Carries a sensor turret's actuator on the deck of a mobile robot and closes the deck's opening. Datum: turret axis at the deck's top face (mm).

- Actuator, 60 square, hangs below the datum face: pilot 48 diameter and 3 high, M4 threads on a 49 × 49 square.
- Four columns under the 2 mm deck, M4 threads on a 110 × 110 square. All load should reach them.
- A turning plate overhead, its underside at 8.
- Hatches on the deck start 92 from the axis, front and rear.
- Deck opening: 68 × 62, displaced 3 mm sideways. Dust must not get in round this part; a 1.5 mm foam ring is available.
- Load: about 3.6 kg of turret, its centre some 120 up, braked at up to 6.8 m/s²; actuator torque 8.3 N m peak.
- The sensors above must not tilt.
- Five a year.

Only 8 mm lies between deck and turning plate. I take 6 mm of 6061 and sink all eight screw heads flush, which leaves 2 mm of running gap.

The loads are small: 8.3 N m on four columns 78 mm out is 27 N each, and braking adds about 27 N a side. Thickness is there for stiffness, since any tilt shows up at the sensors.

The disc is 180 mm across, 2 mm short of the hatches. It is laser-cut; then the 48 mm register, the pockets and the rim's rebate are milled from below, and the screw holes countersunk from above.

Four pockets, 44 mm across and 4.5 mm deep, take out about 74 g. They lie between the columns and stay blind: 1.5 mm of skin keeps dust out, where through holes would open the deck's seal. Outside 170 mm the underside is cut back by 1 mm. The foam ring sits there, squeezed by a third, while the metal inside it still rests hard on the deck.

The model, in build123d:

```python
"""Turret base."""

import math
from collections import namedtuple
from build123d import *

PITCH = {2: 0.4, 3: 0.5, 4: 0.7, 5: 0.8, 6: 1}
CLEAR = {2: 2.4, 3: 3.4, 4: 4.5, 5: 5.5}
COLUMN_AT = 55
GASKET_SET = 1
TURRET_BASE_D, TURRET_BASE_T = 180, 6
TURRET_POCKET_AT, TURRET_POCKET_D, TURRET_POCKET_DEEP, TURRET_SEAL_D = 58, 44, 4.5, 170  # both in its underside
YAW_PILOT = 48
YAW_HOLES = 24.5
Z = Vector(0, 0, 1)
UP = (Align.CENTER, Align.CENTER, Align.MIN)
CUT = Mode.SUBTRACT
Holes = namedtuple("Holes", "kind d depth way points")  # kind: drill, ream, blind ream, tap, blind tap, sink (d is the screw's), seat (flat bottom)


def mirrored(x, y):
    return [(sx * x, sy * y) for sy in (-1, 1) for sx in (-1, 1)]


def polar(r, angle):
    return r * math.cos(math.radians(angle)), r * math.sin(math.radians(angle))


def bolt_circle(pcd, count=4, start=45):
    return [polar(pcd / 2, start + 360 * k / count) for k in range(count)]


def level(points, z):
    return [(x, y, z) for x, y in points]


def run_out(d):
    """How far the core drill goes past a blind thread."""
    return 4 * PITCH[d]


def drill(table):
    """Cuts a table of holes. Threads are plain, at the major diameter."""
    for kind, d, depth, way, points in table:
        with Locations(*[Plane(p, z_dir=way).location for p in points]):
            Cylinder((CLEAR[d] if kind == "sink" else d) / 2, depth, align=UP, mode=CUT)
            if kind == "blind tap":
                Cylinder((d - PITCH[d]) / 2, depth + run_out(d), align=UP, mode=CUT)
            if kind == "blind ream":
                Cylinder(1.9, depth + 1, align=UP, mode=CUT)
            if kind == "sink":
                Cone(1.12 * d, d / 2, 0.62 * d, align=UP, mode=CUT)


def disc(d, z0, z1, *points, mode=Mode.ADD):
    with Locations(*level(points or [(0, 0)], z0)):
        Cylinder(d / 2, z1 - z0, align=UP, mode=mode)


def half_section(*corners):
    """Corners as (diameter, z) or (diameter, z, chamfer); gives (radius, z)."""
    spots, out = [Vector(c[0] / 2, c[1]) for c in corners], []
    for k, corner in enumerate(corners):
        near = (spots[k - 1], spots[(k + 1) % len(spots)])
        out += [spots[k] + (n - spots[k]).normalized() * corner[2] for n in near] if len(corner) > 2 else [spots[k]]
    return [(round(p.X, 4), round(p.Y, 4)) for p in out]


def turn(section, mode=Mode.ADD):
    with BuildSketch(Plane.XZ) as half:
        Polygon(*section, align=None)
    revolve(half.sketch, Axis.Z, mode=mode)


COLUMNS = mirrored(COLUMN_AT, COLUMN_AT)
YAW_BOLTS = mirrored(YAW_HOLES, YAW_HOLES)
TURRET_BASE_HOLES = [Holes("sink", 4, TURRET_BASE_T, -Z, level(YAW_BOLTS + COLUMNS, TURRET_BASE_T))]
TURRET_POCKETS = bolt_circle(2 * TURRET_POCKET_AT, 4, 0)

with BuildPart() as base:
    disc(TURRET_BASE_D, 0, TURRET_BASE_T)
    disc(YAW_PILOT, 0, TURRET_BASE_T, mode=CUT)
    disc(TURRET_POCKET_D, 0, TURRET_POCKET_DEEP, *TURRET_POCKETS, mode=CUT)
    turn(half_section((TURRET_SEAL_D, 0), (TURRET_BASE_D, 0), (TURRET_BASE_D, GASKET_SET), (TURRET_SEAL_D, GASKET_SET)), CUT)  # the gasket's rebate
    drill(TURRET_BASE_HOLES)

result = base.part
```
